Each finger of a prosthetic hand, and its thumb, turns on a housing that also holds its drive: 600 a year. Datum: the pivot; x to the fingertip, y to the back.

- Pivot pin 3 x 12 mm. The finger's root is 8.4 mm wide over its bushes and carries a worm wheel 13.7 x 4 mm.
- Worm 7 x 9 mm, centred at x 0, y 9.25, along x. Behind it: an 8 mm thrust bearing, then a 10 mm gearmotor with its shoulder at x -12 and an M8.5 x 0.5 nose. Ahead: a 4 mm shaft guide ending at x 7.5.
- Two link pins, 3.5 mm seats, at (3.57, 3.21), one each side.
- Chassis face at y -2.5, ending at x -7.7; M2 screws at x -10.2 and -17.
- In the thumb, the cover's M2 x 4 screw enters the housing's back at x 0 and reaches down to y 13.5.
- An open finger leans on the housing at y 5.9, beyond x 5.5, with 750 N; the pivot then takes 900 N.
- Worm thrust: 320 N.

Neighbours stand at 17 mm pitch; the skin lies at y 17. Splashes.

Worm and wheel mesh only if pivot and drive bore stay 9.25 mm apart, so both are cut in one solid block of 7075-T6, 12.5 mm wide. A printed or bolted housing would let that distance move.

The drive bore steps down from the motor's end: 10 mm seat, nose thread, 8 mm bearing seat, 7.5 mm worm chamber, 4 mm guide seat. One axis serves them all, and the motor goes in last with the worm on its shaft.

The fork is 8.6 mm wide, 0.2 mm more than the finger's root, and leaves cheeks of 1.95 mm. The 12 mm pin, with its chamfered ends, bears on 1.4 mm of each: 900 / (2 × 1.4 × 3) = 107 MPa. Ahead of the chassis the cheeks drop to y -4.4, which puts metal under the pin. The fork's floor at y 5.9 is the landing for the open finger.

Fork corners of 2.1 mm suit a 4 mm cutter. The back corners are rounded to 6 mm to stay under the skin, and an M2 tapped hole over the worm takes grease, and in the thumb the cover's screw. The model draws this hole at the thread's 2 mm; it is drilled 1.6 mm, since a plain 2 mm hole would not hold the screw.

The model, in OpenSCAD:

```openscad
// Knuckle carrier.

$fn = 96;
eps = 0.01;

LEAD_IN = 0.3;
TAP_DRILL = 1.6;  // M2
MODULE = 0.5;
TEETH = 25;
WORM_PITCH_D = 6;
CENTRES = (MODULE * TEETH + WORM_PITCH_D) / 2;
WHEEL_ROOM = 7.2;
MOTOR_D = 10;
MOTOR_FACE = -12;
NOSE_D = 8.5;
NOSE_PITCH = 0.5;
NOSE_L = 2;
THRUST_D = 8;
CHAMBER_D = 7.5;
CHAMBER_END = 5.5;
THRUST_SEAT_END = -4;
GUIDE_SEAT_D = 4;
DOWEL_PRESS = 0.01;
CARRIER_NOSE = 7.5;
CARRIER_TAIL = -19.5;
CARRIER_FOOT = -2.5;
CARRIER_TOP = 15.5;
CARRIER_W = 12.5;
CARRIER_ROUND = 6;
CARRIER_BEVEL = 1.5;
CHEEK_DROP = -4.4;
FORK_W = 8.6;
FORK_CORNER = 2.1;
FORK_STEPS = [[-7.4, 12, 4.2], [-5.7, 12, 5.9], [-5.7, CHAMBER_END, WHEEL_ROOM]];  // from x, to x, floor
FOOT_SCREWS = [-10.2, -17];
THREAD_DEPTH = 3.8;
HOLE_DEPTH = 4.7;
KNUCKLE_PIN = 3;
ANCHOR = [4.8, 42];
LINK_PIN_SEAT = 3.5;
PIN_EDGE = 0.1;

half = CARRIER_W / 2;

function polar(radius, angle) = radius * [cos(angle), sin(angle)];
function xy(c) = [c[0], c[1]];
function unit(v) = v / norm(v);

// The arc that rounds corner p, between its neighbours a and b.
function rounded(a, p, b, radius) =
    let (
        u = unit(a - p),
        v = unit(b - p),
        h = acos(u * v) / 2,
        centre = p + unit(u + v) * radius / sin(h),
        from = p + u * radius / tan(h) - centre,
        start = atan2(from[1], from[0]),
        sweep = (180 - 2 * h) * sign(u[1] * v[0] - u[0] * v[1]),
        n = ceil($fn * abs(sweep) / 360)
    )
    [for (i = [0:n]) centre + polar(radius, start + sweep * i / n)];

// A polygon of [x, y] or [x, y, corner radius].
module outline(corners) {
    n = len(corners);
    polygon([
        for (i = [0:n - 1])
            let (c = corners[i])
            each len(c) > 2
                ? rounded(xy(corners[(i + n - 1) % n]), xy(c), xy(corners[(i + 1) % n]), c[2])
                : [c]
    ]);
}

// A blind tapped hole with its drill's point.
module tapped(size, thread = THREAD_DEPTH, depth = HOLE_DEPTH) {
    core = TAP_DRILL / 2;
    rotate_extrude()
        polygon([
            [0, eps], [size / 2, eps], [size / 2, -thread], [core, -thread],
            [core, -depth], [0, -depth - 0.6 * core]
        ]);
}

// A through bore with a lead-in chamfer at both ends.
module led_in(d, depth, edge = LEAD_IN) {
    rotate_extrude()
        polygon([
            [0, eps], [d / 2 + edge, eps], [d / 2 + edge, 0], [d / 2, -edge],
            [d / 2, edge - depth], [d / 2 + edge, -depth],
            [d / 2 + edge, -depth - eps], [0, -depth - eps]
        ]);
}

// Motor seat 10 H7, nose thread M8.5 x 0.5, bearing seat 8 H7, worm chamber and the seat of the front guide.
module drive_bore() {
    seat = MOTOR_D / 2;
    nose = NOSE_D / 2;
    bearing = THRUST_D / 2;
    guide = GUIDE_SEAT_D / 2;
    thread_end = MOTOR_FACE + NOSE_L + 1.5 * NOSE_PITCH;
    translate([0, CENTRES, 0])
        rotate([0, 90, 0])
            rotate_extrude()
                polygon([
                    [0, CARRIER_TAIL - eps], [seat + LEAD_IN, CARRIER_TAIL - eps],
                    [seat + LEAD_IN, CARRIER_TAIL], [seat, CARRIER_TAIL + LEAD_IN],
                    [seat, MOTOR_FACE], [nose, MOTOR_FACE],
                    [nose, thread_end], [bearing, thread_end],
                    [bearing, THRUST_SEAT_END], [CHAMBER_D / 2, THRUST_SEAT_END],
                    [CHAMBER_D / 2, CHAMBER_END], [guide, CHAMBER_END],
                    [guide, CARRIER_NOSE + eps], [0, CARRIER_NOSE + eps]
                ]);
}

module carrier_side() {
    outline([
        [CARRIER_TAIL, CARRIER_FOOT], [-6, CARRIER_FOOT, 3.5], [-3, CHEEK_DROP, 3],
        [3.5, CHEEK_DROP, 4], [CARRIER_NOSE, 1, 3],
        [CARRIER_NOSE, CARRIER_TOP - CARRIER_BEVEL],
        [CARRIER_NOSE - CARRIER_BEVEL, CARRIER_TOP], [CARRIER_TAIL, CARRIER_TOP]
    ]);
}

module carrier_section(top, bottom) {
    outline([
        [bottom, -half], [top, -half, CARRIER_ROUND],
        [top, half, CARRIER_ROUND], [bottom, half]
    ]);
}

// One level of the fork, seen from the palm side, as [x, z].
module fork_step(x0, x1) {
    w = FORK_W / 2;
    outline([
        [x0, -w, FORK_CORNER], [x1, -w, FORK_CORNER],
        [x1, w, FORK_CORNER], [x0, w, FORK_CORNER]
    ]);
}

difference() {
    intersection() {
        linear_extrude(CARRIER_W + 2, center = true)
            carrier_side();
        translate([CARRIER_TAIL - 1, 0, 0])
            rotate([90, 0, 90])
                linear_extrude(CARRIER_NOSE - CARRIER_TAIL + 2)
                    carrier_section(CARRIER_TOP, -10);
    }

    drive_bore();

    for (step = FORK_STEPS)
        translate([0, -10, 0])
            rotate([-90, 0, 0])
                linear_extrude(step[2] + 10)
                    fork_step(step[0], step[1]);

    translate([0, 0, half])
        led_in(KNUCKLE_PIN - DOWEL_PRESS, CARRIER_W);

    translate([each polar(ANCHOR[0], ANCHOR[1]), half])
        led_in(LINK_PIN_SEAT, CARRIER_W, PIN_EDGE);

    for (x = FOOT_SCREWS)
        translate([x, CARRIER_FOOT, 0])
            rotate([90, 0, 0])
                tapped(2);

    // M2 tapped hole, drawn at 2 mm: for grease over the worm
    translate([0, CENTRES, 0])
        rotate([-90, 0, 0])
            cylinder(r = 1, h = 8);
}
```
